- Covers the right front wheel of a robot, and carries a headlamp and small accessories.
- Datum: x outward from the robot's middle, y forward from the front axle, z up from the deck.
- Three posts, 16 mm across, tops at z 52, for M6 screws: x 175, y -215, -110 and 103.
- Tyre: 380 mm in diameter, x 212 to 287, top at z 43, lower toward its shoulders.
- The arm's housing turns about x 0, y 0 with a radius of 164 mm, at this height too.
- Headlamp: 0.22 kg, on a bracket with two M4 threads at x 222 and 258, y 73. Its lead comes up at x 197, y 20 through a grommet for a 9 mm hole.
- Accessories use M5 screws at 20 mm pitch.
- Stay inside the tyre's outer face. Mud, rain, knocks.
- 6 a year.

The arm's housing sweeps out to 164 mm and the posts begin at 167, so the inner edge lies at 167. From there the sheet runs out to 269 mm and is 390 mm long.

It hangs from posts on one side only, so it is 3 mm thick and its outer edge is bent down by 55 degrees over a 14 mm leg. That lip stiffens the free edge and ends at about x 282, inside the tyre's face. Bent at a right angle, it would come within 1 mm of the tyre's knobs. Clearance is 9 mm over the tyre's crown and about 5 at the lip, so packed mud has to be watched.

A second leg, 54 mm deep with its bend, closes the inner front corner. Fifty-one holes of 5.5 mm at 20 mm pitch take the accessories, with one place left out for the lamp's lead. Over the tyre, button screws go in from below, with the fender off its posts: their heads take 2.8 mm of the 9 and leave 6, while a nut with a long screw end would cut the tyre. The lip hangs nearly 4 mm lower than the tyre's crown, so the wheel too comes off only when the fender is off or the tyre is let down.

5052 bends without cracking and stands the wet. Laser and press brake need no tool of their own.

CAD program (CadQuery, mm):

```python
"""Right front fender. Here y runs from the robot's middle and z from the ground: the brief's datum lies at y 325, z 337."""

import math
import cadquery as cq

CLEARANCE = {2.5: 2.9, 3: 3.4, 4: 4.5, 5: 5.5, 6: 6.6, 8: 9, 10: 11}


def sin(degrees):
    return math.sin(math.radians(degrees))


def cos(degrees):
    return math.cos(math.radians(degrees))


GRID = 20
GRID_D = 5.5
WING_Z, WING_X, WING_Y, WING_T = 392, (167, 269), (88, 478), 3  # the front fenders
POST_X = 175
POST_YS = (110, 215, 428)
LAMP_X = 240
LAMP_Y = (402, 470)
LAMP_WAY = (197, 345)
POST_SCREWS = [(POST_X, y) for y in POST_YS]
LAMP_FOOT_SCREWS = [(LAMP_X + x, LAMP_Y[0] - 4) for x in (-18, 18)]


def flange(plane, start, length, thickness, leg, angle=90):
    """Bends a leg down from the edge of a sheet's inner face; the inner radius is one thickness."""
    at = lambda r, turn: (r * sin(turn), r * cos(turn) - thickness)
    inner, outer = at(thickness, angle), at(2 * thickness, angle)
    return (
        cq.Workplane(plane, origin=start)
        .moveTo(0, 0)
        .threePointArc(at(thickness, angle / 2), inner)
        .line(leg * cos(angle), -leg * sin(angle))
        .line(thickness * sin(angle), thickness * cos(angle))
        .lineTo(*outer)
        .threePointArc(at(2 * thickness, angle / 2), at(2 * thickness, 0))
        .close()
        .extrude(length)
    )


def grid(xs, ys, keep_clear=()):
    """The points of the accessory grid, less those near something else."""
    return [(x, y) for x in xs for y in ys if all(math.hypot(x - u, y - v) > reach for u, v, reach in keep_clear)]


(inner, outer), (back, front), under = WING_X, WING_Y, WING_Z - WING_T

fender = (
    cq.Workplane("XY", origin=(0, 0, under))
    .polyline([(inner, back), (outer, back), (outer, front - 6), (outer - 6, front - 6), (outer - 6, front), (inner, front)])
    .close()
    .extrude(WING_T)
    .edges("|Z and <X and <Y")
    .fillet(3)
)
fender = fender.union(flange("XZ", (outer, front - 6, under), front - 6 - back, WING_T, 14, 55))
fender = fender.union(flange("YZ", (inner, front, under), 208 - inner, WING_T, 48))
fender = fender.cut(cq.Workplane("XY").box(4, 4, WING_T, centered=False).translate((208, front - 4, under)))  # bend relief

fender = (
    fender.copyWorkplane(cq.Workplane("XY", origin=(0, 0, WING_Z)))
    .pushPoints([LAMP_WAY])
    .hole(9, WING_T)
    .pushPoints(POST_SCREWS)
    .hole(CLEARANCE[6], WING_T)
    .pushPoints(LAMP_FOOT_SCREWS)
    .hole(CLEARANCE[4], WING_T)
    .pushPoints(grid(range(195, 260, GRID), range(130, 380, GRID), [(*LAMP_WAY, 12)]))
    .hole(GRID_D, WING_T)
)

result = fender
```
